This wheel turns above the motor of a hobby servo, over a fixed support that stands up through its middle. From the wheel's lower face at z = 0, that support is 6.4 mm across up to z = 2.7 and 4.0 mm up to z = 4.15. The driver, 12 teeth of module 0.3, 20°, shifted +0.4, ends at z = 1.85 on an axis 9.0 mm away, and must be slowed four times; above z = 2.05 a 6.4 mm pinion turns on that same axis, and another wheel passes over at z = 6.3. The torque, 0.12 N m at stall and 0.04 N m steady, leaves through a coaxial pinion of 11 teeth, module 0.4, shifted +0.35, trimmed to 4.6 mm over the tips, entering from above; output is 100,000 a year.

The mesh lies low and the pinion can only sit above the support, so the wheel becomes a bell. Its rim has 48 teeth of module 0.3, shifted -0.4 to suit the driver, and is 1.7 mm wide. The driver ends only 0.15 mm above that.

The bell is bored 7.2 mm, 0.4 mm clear of the support all round. Its outside is 9.4 mm, which leaves 1.1 mm of wall and 1.1 mm of air to the neighbouring pinion. It is 5.8 mm high, 0.5 mm under the wheel above.

The roof is 1.5 mm thick and holds a toothed hole for the pinion. Eleven teeth share 55 N there, about 10 MPa, which brass bears easily.

The rim's tooth load is 0.12 N m / 7.2 mm, about 17 N at stall. So the part can be free-cutting brass, turned, broached and hobbed from bar without heat treatment.

The model, in build123d:

```python
"""Second wheel."""

from collections import namedtuple
from math import acos, cos, degrees, pi, radians, sin, tan
from build123d import *

UP = (Align.CENTER, Align.CENTER, Align.MIN)
FLIP = (180, 0, 0)
LEAD_IN = 0.3
Gear = namedtuple("Gear", "module teeth shift")
PRESSURE_ANGLE = 20
WHEEL_2 = Gear(0.3, 48, -0.4)
PINION_2 = Gear(0.4, 11, 0.35)
BACKLASH = 0.02  # off each tooth; the servo's moulded case holds the shafts' centres to 0.03


def tip_d(gear):
    return gear.module * (gear.teeth + 2 + 2 * gear.shift)


def root_d(gear):
    return gear.module * (gear.teeth - 2.5 + 2 * gear.shift)


WHEEL_2_T = 1.7
STUB_2_D = 4.6
WHEEL_2_HOLE = 3.9
BELL_D, BELL_BORE, BELL_H, BELL_ROOF, BELL_EDGE = 9.4, 7.2, 5.8, 1.5, 0.4
STUB_PRESS = 0.02
STUB_PLAY = 0.01


def polar(r, angle):
    return r * cos(angle), r * sin(angle)


def half_tooth(gear, r, play=0):
    """Half the angle that an involute tooth fills at radius r, thickened by play."""
    pressure = radians(PRESSURE_ANGLE)
    pitch_r = gear.module * gear.teeth / 2
    thickness = gear.module * (pi / 2 + 2 * gear.shift * tan(pressure)) - BACKLASH + play
    roll = acos(min(1, pitch_r * cos(pressure) / r))
    return thickness / (2 * pitch_r) + tan(pressure) - pressure - tan(roll) + roll


def toothed(gear, outside_d=None, inside_d=None, play=0):
    """Outline of a spur gear with one tooth on +X, between two diameters."""
    tip, root = (outside_d or tip_d(gear)) / 2, (inside_d or root_d(gear)) / 2
    radii = [root + (tip - root) * k / 4 for k in range(5)]
    step = 2 * pi / gear.teeth
    rising = [polar(r, -half_tooth(gear, r, play)) for r in radii]
    falling = [polar(r, half_tooth(gear, r, play)) for r in radii]
    with BuildLine() as tooth:
        Spline(*rising)
        ThreePointArc(rising[-1], (tip, 0), falling[-1])
        Spline(*falling)
        ThreePointArc(falling[0], polar(root, step / 2), polar(root, step - half_tooth(gear, root, play)))
    with BuildSketch() as outline:
        make_face([edge.rotate(Axis.Z, degrees(n * step)) for n in range(gear.teeth) for edge in tooth.edges()])
    return outline.sketch


def mouth(d, lead=LEAD_IN):
    """The lead-in of a bore that runs from z = 0 along +Z."""
    with BuildPart() as funnel:
        Cone(d / 2 + lead, d / 2, lead, align=UP)
    return funnel.part


def stub_hole(pinion, stub_d, hole_d, top):
    """The toothed hole of a wheel; the pinion enters at top."""
    with BuildPart() as hole:
        extrude(toothed(pinion, stub_d - STUB_PRESS, hole_d, STUB_PLAY), amount=top, dir=(0, 0, 1))
        with Locations((0, 0, top)):
            add(mouth(hole_d), rotation=FLIP)
    return hole.part


with BuildPart() as wheel:
    extrude(toothed(WHEEL_2), amount=WHEEL_2_T, dir=(0, 0, 1))
    Cylinder(BELL_D / 2, BELL_H, align=UP)
    chamfer(wheel.edges().group_by(Axis.Z)[-1], BELL_EDGE)
    Cylinder(BELL_BORE / 2, BELL_H - BELL_ROOF, align=UP, mode=Mode.SUBTRACT)
    add(stub_hole(PINION_2, STUB_2_D, WHEEL_2_HOLE, BELL_H), mode=Mode.SUBTRACT)

result = wheel.part
```
